In an oxygen control valve, a rubber pad closes on a replaceable seat. This job is the seat. Heights run from the top face of the block that holds it.

- Block: M6 thread, 7.6 mm deep, with gas coming up through it. At its mouth an O-ring 6 x 1 lies in a recess 8.4 mm wide and 0.75 mm deep, to be closed by the seat.
- Gas leaves by a 3 mm hole in the same face, 6.4 mm off the valve axis. It must stay open.
- Pad: 4 mm across, in an 8 mm poppet. Shut, its face is at 3.43 mm and the seat sinks 0.07 mm into it. It lifts by 0.4 mm.
- Full flow needs 0.95 mm² of opening.
- The pad is pressed down with 4.2 N and must hold 1 MPa below against vacuum above.
- 5 to 50 °C, oxygen-clean.
- Overhaul replaces the seat; 2,000 a year are needed for new units.

Flow and shut-off pull the orifice size in opposite directions. A 1.5 mm hole has 1.77 mm², against the 0.95 mm² needed; a 1 mm hole has only 0.79 mm². With the pad sunk 0.07 mm, contact reaches 2.04 mm across, so 1 MPa lifts with 3.3 N against the 4.2 N available. A 2 mm hole with the same rim would lift with 5.1 N and leak.

The rim is a flat land 0.2 mm wide, lapped, at 3.5 mm height. It stands 1 mm above the head, so gas can escape under the poppet. Below the head the bore widens to 2.5 mm, which keeps the narrow part to 3.5 mm.

The 9.5 mm head covers the O-ring recess and clears the outlet hole by 0.15 mm. Its spanner flats, 7 mm apart, start 1 mm up. Cut to the bottom, they would uncover the recess.

The seat is turned from 316L for oxygen and screws in for replacement. A 4.6 mm relief ends the M6 thread under the head.

CAD program (FreeCAD, mm):

```python
"""Valve seat."""

import FreeCAD as App
import Part
from FreeCAD import Vector

M6 = (6, 1, 5)
ORIFICE_D, RIM_D, SEAT_D, SEAT_HEAD, SEAT_TOP, SEAT_STEM = 1.5, 1.9, 9.5, 2.5, 3.5, 6
SEAT_THROAT, SEAT_AF, SEAT_FLATS_Z = 2.5, 7, 1
SEAT = [(4.6, -SEAT_STEM), (M6[0], 0.7 - SEAT_STEM), (M6[0], -1.8), (4.6, -1), (4.6, 0), (SEAT_D, 0), (SEAT_D, SEAT_HEAD)]
SEAT_RIM = [(RIM_D + 2 * (SEAT_TOP - SEAT_HEAD), SEAT_HEAD), (RIM_D, SEAT_TOP)]


def half_section(outline, bore=0):
    """The face between an outline and its bore, to be revolved about z."""
    points = [(bore, outline[0][1]), *outline, (bore, outline[-1][1])]
    points.append(points[0])
    return Part.Face(Part.makePolygon([Vector(d / 2, 0, z) for d, z in points]))


seat = half_section(SEAT + SEAT_RIM, ORIFICE_D).revolve(Vector(0, 0, 0), Vector(0, 0, 1), 360)
seat = seat.cut(Part.makeCylinder(SEAT_THROAT / 2, SEAT_STEM, Vector(0, 0, -SEAT_STEM)))
for y in (-SEAT_AF / 2 - SEAT_D, SEAT_AF / 2):
    seat = seat.cut(Part.makeBox(SEAT_D, SEAT_D, SEAT_HEAD, Vector(-SEAT_D / 2, y, SEAT_FLATS_Z)))  # spanner flats

result = seat.removeSplitter()
Part.show(result)
```
